- Holds a brake's wave washer down on a motor shaft, and keeps a brake pin from leaving its hole.
- Shaft end: 24 mm across, with a flat 11.2 mm from the axis. The part must turn with it.
- Below: a three-wave washer, 25.2 to 44 mm across, pushing up with 400 N.
- Above: a 24 × 1.2 mm circlip, reaching to about 29 mm diameter. Its groove can be placed to suit.
- The fixed pin stands parallel to the shaft at 28 mm radius. Its 2.5 mm neck always passes this part and must not touch; its 6.84 mm barrel rises from below and must be stopped.
- Motor speed 3,030 rpm.
- Yearly need: 3,000.

Two radii bound the rim. The pin's barrel begins 24.58 mm from the shaft's axis and its neck at 26.75. A rim of 26.05 mm overhangs the barrel by 1.5 mm and clears the neck by 0.7, so the washer doubles as the pin's retainer.

The hole is a D, 24.1 mm across with its flat at 11.25 mm. That keys it to the shaft, and the circlip doesn't get rubbed round in its groove.

At 1 mm thick it bends outside the circlip. 400 N at about 2.9 mm, spread over 90 mm of circumference, makes 77 MPa, and several times that under the three crests. Soft steel could take a set, so it is laser-cut from hardened spring strip, flat and ready without further heat treatment.

The part in OpenSCAD (millimetres):

```openscad
/*
Large thrust washer. Keyed on the shaft's flat, it holds the wave washer down
against the circlip; its rim overhangs the brake pin's barrel and keeps that in.
*/

$fn = 96;

PILOT_PLAY = 0.1;
flat = 0.8;
pin_r = 28;
thrust_t = 1;
end_d = 24;
PIN_NECK_D = 2.5;
STAR_CLEAR = 0.7;
star_tip_r = pin_r - PIN_NECK_D / 2 - STAR_CLEAR;

module shaft_hole() {
    difference() {
        circle(d = end_d + PILOT_PLAY);
        translate([end_d / 2 - flat + PILOT_PLAY / 2, -end_d / 2])
            square([2, end_d]);
    }
}

linear_extrude(thrust_t)
    difference() {
        circle(star_tip_r);
        shaft_hole();
    }
```
